A darkening filter pushes onto a drone camera's lens and must pull off by hand with 5 to 10 N, yet stay on in flight. This is the soft part between the filter's hard frame and the lens, 10,000 a year.

Distances run back from the filter's front face.
- **Frame:** a 16.4 bore. The glass fills the first 0.7, and a lip of 15.4 inside diameter closes the bore from 4.1 back. The part goes in from the front before the glass is glued.
- **Lens:** a plain metal barrel, 15.0 across, with a flat rim 1 mm wide at its front. It enters from behind. The rim must stop 0.2 behind the glass.
- **View:** the lens sees 160°, so keep the opening at the glass as wide as you can.

A full rubber sleeve on the barrel would grip too hard and vary with every tenth of scatter. I use six narrow ribs in a silicone ring of 40 Shore A instead.

The ring is 16.6 outside, 0.2 tight in the frame, and 3.4 long, so it fills the space between glass and lip and can't come out with the lens. Its wall is 0.65, which leaves 0.15 round the barrel, or about 0.05 once the frame squeezes the ring. Only the ribs touch the barrel. They are 1 wide and stand in to a 14.7 circle, a squeeze of 0.15 each, to which the frame's grip adds up to 0.1. Their rear ends slope over 0.6 to let the barrel in. The pull-off force follows from that squeeze and has to be tested.

At the front a shoulder 0.2 thick keeps the lens's rim off the glass. Its window is 14.4, so it laps the rim by only 0.3 and takes little from the view.

The ring is pressed between two plates, with the bore's pin entering from the sloped end.

CAD program (build123d, mm):

```python
"""Filter liner. z = 0 is the filter's front face, and the lens enters from +z. The lens's rim butts on its shoulder, and only its ribs touch the barrel, so that 5 to 10 N pull the filter off."""

from math import acos, degrees, sin, tan
from build123d import *

SOFT_GRIP = 0.2  # what a soft piece is tight on a hard one, across
CAMERA_L = 24
CAMERA_BACK = 7.5
LENS_D = 15
LENS_FRONT = CAMERA_BACK - CAMERA_L
FILTER_L = 4.6
GLASS_T = 0.7
FILTER_FRONT, FILTER_BORE, FILTER_WINDOW = -17.4, 16.4, 14.4  # the lens stands 0.2 behind the glass, which keeps its field of 160 degrees clear
FILTER_SEAT = LENS_FRONT - FILTER_FRONT
LINER_T, LINER_RIBS, RIB_W, RIB_SQUEEZE, FILTER_LIP = 0.65, 6, 1, 0.15, 0.5


def contour(corners):
    """A polygon whose corners (x, y, radius) are rounded, as a chain of lines (a, b) and arcs (a, middle, b)."""
    bends = []
    for before, corner, after in zip([corners[-1], *corners], corners, [*corners[1:], corners[0]]):
        p, r = Vector(corner[:2]), corner[2] if len(corner) > 2 else 0
        u, v = (Vector(before[:2]) - p).normalized(), (Vector(after[:2]) - p).normalized()
        half = acos(u.dot(v)) / 2
        bends.append([p + u * (r / tan(half)), p + (u + v).normalized() * (r / sin(half) - r), p + v * (r / tan(half))] if r else [p])
    chain = []
    for bend, following in zip(bends, [*bends[1:], bends[0]]):
        chain += [bend] * (len(bend) == 3) + [[bend[-1], following[0]]]
    return [[(p.X, p.Y) for p in piece] for piece in chain]


def chain_face(chain, plane=Plane.XY):
    placed = [[plane.from_local_coords((*p, 0)) for p in piece] for piece in chain]
    return Face(Wire([Edge.make_line(*p) if len(p) == 2 else Edge.make_three_point_arc(*p) for p in placed]))


def shape(corners, plane=Plane.XY):
    return chain_face(contour(corners), plane)


def section(corners, at=(0, 0)):
    """A radial section (r, z) about the upright axis through at."""
    return shape(corners, Plane.XZ.shift_origin((0, 0, 0))).moved(Location(at))


outer, crest, back = (FILTER_BORE + SOFT_GRIP) / 2, LENS_D / 2 - RIB_SQUEEZE, FILTER_L - FILTER_LIP
inner, window = outer - LINER_T, FILTER_WINDOW / 2
with BuildPart() as liner:
    revolve(section([(window, GLASS_T), (outer, GLASS_T), (outer, back), (inner, back), (inner, FILTER_SEAT), (window, FILTER_SEAT)]), Axis.Z)
    rib = revolve(section([(crest, FILTER_SEAT), (inner, FILTER_SEAT), (inner, back), (crest, back - 0.6)]), Axis.Z, degrees(RIB_W / crest), mode=Mode.PRIVATE)
    with PolarLocations(0, LINER_RIBS):
        add(rib)

result = liner.part
```
